Inside the housing of a hydraulic rock hammer, the working core, 220 mm wide and flat over 185 mm of its back, slides up and down by up to 12 mm as it strikes, over 500 times a minute. This part guides its back, in a 20 mm gap between core and housing wall, in a room 260 mm wide. Heights are from the housing's floor. Two 40 mm bars pass through at 185 mm, ±60 mm from the middle, and a 16 mm pin is driven out at 95 mm, 67.5 mm to one side. A valve block on the core's back begins at 554 mm and moves with it. The guides at the sides are held down from above, and have notches 60.4 mm high at their rear lower corners. Prying presses the core back with about 50 kN, mostly near the foot. Dust gets in; 40 a year.

It must slide against steel without grease and be cheap to replace, so it is a plate of acetal. Even if only 100 mm of the core's flat back carried the 50 kN, it would see about 3 MPa, which is little for acetal.

I skim it to 19.2 mm, which leaves 0.4 mm at each face, and cut it out on a router. It is as wide as the core, 220 mm, and 530 mm high, so the valve block stays 12 mm clear even at the bottom of its travel.

Nothing presses on its top, so it could creep upward with the core. Two ears at its foot, 60 mm high and 259.2 mm across, reach under the notches of the side guides, which hold it down without screws. A 7 mm relief in each inner corner clears the side guides.

Slots of 90 × 48 mm pass the bars, and a 36 mm hole the pin and its drift. The top edges are chamfered 5 mm to lead the core in.

The model, in FreeCAD:

```python
"""Back guide. Heights run along y; the origin lies 1530 mm above the housing's floor, which is at y = -1530."""

import FreeCAD as App
import Part
from FreeCAD import Vector

CORE = (210, 220)
GUIDE_PLATE_T = 19.2
GUIDE_LEAD = 5
GUIDE_R = 7
BOTTOM_DAMPER_T = 40
SLIP = 0.4
ROOM = [size / 2 + GUIDE_PLATE_T + 2 * SLIP for size in CORE]  # half the room in the housing
HOUSING_FOOT = -1530
GUIDE_FOOT, CORE_FLOAT = 60, 12  # the back guide's ears; room for the core to move on its dampers
FRONT_HEAD_LENGTH = 410
FRONT_HEAD_Z = HOUSING_FOOT + BOTTOM_DAMPER_T
BODY_Z = FRONT_HEAD_Z + FRONT_HEAD_LENGTH
BLOCK_Z = (104, 400)
RETAINER = 40
RETAINER_Y = 60
RETAINER_Z = 145
BUSH_PIN_Y = 67.5
BUSH_PIN_Z = 55
TOOL_NIPPLE_Z = (25, 275)
BREATHER_Z = 375
RETAINER_PLACES = [(side * RETAINER_Y, FRONT_HEAD_Z + RETAINER_Z) for side in (-1, 1)]
BUSH_PIN_PLACE = (BUSH_PIN_Y, FRONT_HEAD_Z + BUSH_PIN_Z)
FRONT_PLACES = [(0, FRONT_HEAD_Z + z) for z in (*TOOL_NIPPLE_Z, BREATHER_Z)]


def retainer_wall(width, top, thickness, front=False, foot=0):
    """A wall or guide plate with the slots that the retainer bars go in by; foot is its width across its ears, if it has any."""
    up = Vector(0, 0, thickness)
    r = (RETAINER + 8) / 2
    h = (2 * RETAINER + 10) / 2 - r
    slot = Part.Face(Part.Wire([
        Part.makeLine(Vector(r, -h, 0), Vector(r, h, 0)),
        Part.Arc(Vector(r, h, 0), Vector(0, h + r, 0), Vector(-r, h, 0)).toShape(),
        Part.makeLine(Vector(-r, h, 0), Vector(-r, -h, 0)),
        Part.Arc(Vector(-r, -h, 0), Vector(0, -h - r, 0), Vector(r, -h, 0)).toShape(),
    ])).extrude(up)
    openings = [slot.translated(Vector(x, y, 0)) for x, y in RETAINER_PLACES]
    for x, y in [BUSH_PIN_PLACE, *FRONT_PLACES * front]:
        openings.append(Part.makeCylinder(18, thickness, Vector(x, y, 0)))  # for a drift on the lower bush's pin; in front also for the grease gun and the breather

    w = width / 2
    if foot:
        f = foot / 2
        ear = HOUSING_FOOT + GUIDE_FOOT
        relief = ear + 2 * GUIDE_R
        lower = Part.makePolygon([
            Vector(-w, ear, 0), Vector(-f, ear, 0), Vector(-f, HOUSING_FOOT, 0),
            Vector(f, HOUSING_FOOT, 0), Vector(f, ear, 0), Vector(w, ear, 0),
        ])
        upper = Part.makePolygon([
            Vector(w, relief, 0), Vector(w, top, 0), Vector(-w, top, 0), Vector(-w, relief, 0),
        ])
        # relieves the corner for the side guide
        right = Part.Arc(Vector(w, ear, 0), Vector(w - GUIDE_R, ear + GUIDE_R, 0), Vector(w, relief, 0)).toShape()
        left = Part.Arc(Vector(-w, relief, 0), Vector(-w + GUIDE_R, ear + GUIDE_R, 0), Vector(-w, ear, 0)).toShape()
        outline = Part.Wire(lower.Edges + [right] + upper.Edges + [left])
    else:
        outline = Part.makePolygon([
            Vector(-w, HOUSING_FOOT, 0), Vector(w, HOUSING_FOOT, 0),
            Vector(w, top, 0), Vector(-w, top, 0), Vector(-w, HOUSING_FOOT, 0),
        ])
    return Part.Face(outline).extrude(up).cut(openings)


top = BODY_Z + BLOCK_Z[0] - 2 * CORE_FLOAT
plate = retainer_wall(CORE[1], top, GUIDE_PLATE_T, foot=2 * (ROOM[1] - SLIP))

lead_edges = [e for e in plate.Edges if abs(e.CenterOfMass.y - top) < 0.01 and e.Length > GUIDE_PLATE_T + 1]
guide = plate.makeChamfer(GUIDE_LEAD, lead_edges)

result = guide
Part.show(result)
```
